We bolt two different robot arms to the bow of an underwater vehicle, one each side, and want one mounting plate for both. It is joined to the front of a cross beam, an aluminium channel 100 mm high that opens forward, and to a floor plate level with the beam's bottom. Heights count from that bottom, sideways distances from the arm's yaw axis toward the middle. Each arm's base plate is 510 × 150 × 20 mm and runs from -120 to 390 mm. Its M12 screws sit at -100 and 372 mm, 22 mm above and below its centre, and reach 15 mm past it. The centres are 121 mm up for the light arm and 77 mm for the heavy one. The heavy arm tips forward with 3.5 kN m, the light one with 1.5. Sea water; four plates a year.

The two bases differ in height by 44 mm, exactly the pitch of their screws, so the middle row can serve both. Six holes do the work of eight, at 55, 99 and 143 mm up, and the same plate is turned round for the other side.

It is 510 × 201 × 20 mm 6061, laser-cut and welded over the channel's mouth. The height covers both base plates. The holes are tapped M12, and 20 mm takes the screws' 15 mm.

The heavy arm tips about its base's lower edge, 97 and 53 mm from the screw rows. The arm acts at its yaw axis, 100 mm from one pair of screws and 372 mm from the other, so the nearer pair takes 372 / 472 = 0.788 of the moment. Its upper screw pulls 0.788 × 3,500,000 × 97 / (97² + 53²) = 21.9 kN, or 260 MPa in an M12; an A4-70 screw yields at 450 MPa. The upper screws sit at the channel's upper flange, so the plate hardly bends. The light arm's upper row stands 43 mm above the beam, with under half the pull.

CAD program (FreeCAD, mm):

```python
"""Arm mount. x runs from the arm's yaw axis toward the middle; y runs up, with the beam's bottom at y = 645."""

import FreeCAD as App
import Part
from FreeCAD import Vector

DECK_Z = 695
DECK_BOTTOM = DECK_Z - 50
BASE_T, BASE_SPAN, BASE_BOLTS = 20, (-120, 390), [(y, z) for y in (-100, 372) for z in (-22, 22)]
ORION_BASE, GRABBER_BASE = 766, 722


def through(shape, d, points):
    """Holes through a flat piece."""
    return shape.cut([Part.makeCylinder(d / 2, 1000, Vector(x, y, -500)) for x, y in points])


part = Part.makeBox(
    BASE_SPAN[1] - BASE_SPAN[0],
    ORION_BASE + 80 - DECK_BOTTOM,
    BASE_T,
    Vector(BASE_SPAN[0], DECK_BOTTOM, 0),
)
part = through(part, 12, {(y, base + z) for base in (ORION_BASE, GRABBER_BASE) for y, z in BASE_BOLTS})

result = part
Part.show(result)
```
